This is the roof of an oval suction cup that lifts 30 kg sacks, and the operator's handles are fixed to it as well. From its centre, with x along the cup, it meets a 2 mm steel wall below (396 x 196 mm outside, 55 mm corners), a flange above (158 mm across, six M5 screws on a 146 mm circle, the first at 30° to x, with a 62 mm air passage), a hand ring of 22 mm tube that touches its underside plane along an oval centre line of 616 x 250 mm, two upright grip posts of 20 mm at x = ±250 mm, and two vent flaps with 42 mm pads at x = ±116 mm, hinged on lugs at ±192 mm that are 26 mm long and 21 mm wide over the pair. Vacuum reaches 200 mbar, one open vent must not drop the sack, and 60 are needed yearly.

One flat plate can close the cup and also reach every handle, which saves separate brackets. It is laser-cut from 5 mm S235 and painted after welding.

The main oval stands 5 mm outside the wall, as a ledge for the airtight fillet. A tongue 34 mm wide runs to 311 mm at each end, past the hand ring's centre line, and carries the grip posts and hinge lugs on the way. Four tabs, 50 mm wide, reach the ring's long sides.

At 200 mbar a strip across the 196 mm width bends with 96 N·mm per millimetre, or 23 MPa in 5 mm plate. The same thickness takes six turns of M5 thread, so the flange needs no nuts inside the cup.

The centre hole is 62 mm, like the air passage. Each vent is 28 mm, which leaves a 7 mm sealing land under its pad. Whether the sack stays held with one vent open is to be tested.

The model, in CadQuery:

```python
"""Cup top."""

import cadquery as cq

HUB_PCD = 146
HUB_SCREWS = 6
THROAT_D = 62
CUP_L = 396
CUP_W = 196
CUP_R = 55
TOP_T = 5
TOP_LIP = 5
HANDLE_L = 616
HANDLE_W = 250
TONGUE_W, TAB_W, TAB_X = 34, 50, 110
VENT_X = 116
VENT_D = 28
LOW = (True, True, False)

plate = (
    cq.Workplane("XY")
    .box(CUP_L + 2 * TOP_LIP, CUP_W + 2 * TOP_LIP, TOP_T, centered=LOW)
    .edges("|Z")
    .fillet(CUP_R + TOP_LIP)
)
tongue = (
    cq.Workplane("XY")
    .box(HANDLE_L + 6, TONGUE_W, TOP_T, centered=LOW)
    .edges("|Z")
    .fillet(4)
)
tab = (
    cq.Workplane("XY")
    .box(TAB_W, HANDLE_W + 6, TOP_T, centered=LOW)
    .edges("|Z")
    .fillet(4)
)

result = (
    plate.union(tongue)
    .union(tab.translate((-TAB_X, 0, 0)))
    .union(tab.translate((TAB_X, 0, 0)))
    .faces(">Z")
    .workplane(origin=(0, 0, TOP_T))
    .tag("top")
    .hole(THROAT_D)
    .workplaneFromTagged("top")
    .pushPoints([(-VENT_X, 0), (VENT_X, 0)])
    .hole(VENT_D)
    .workplaneFromTagged("top")
    .polarArray(HUB_PCD / 2, 30, 360, HUB_SCREWS)
    .hole(5)
)
```
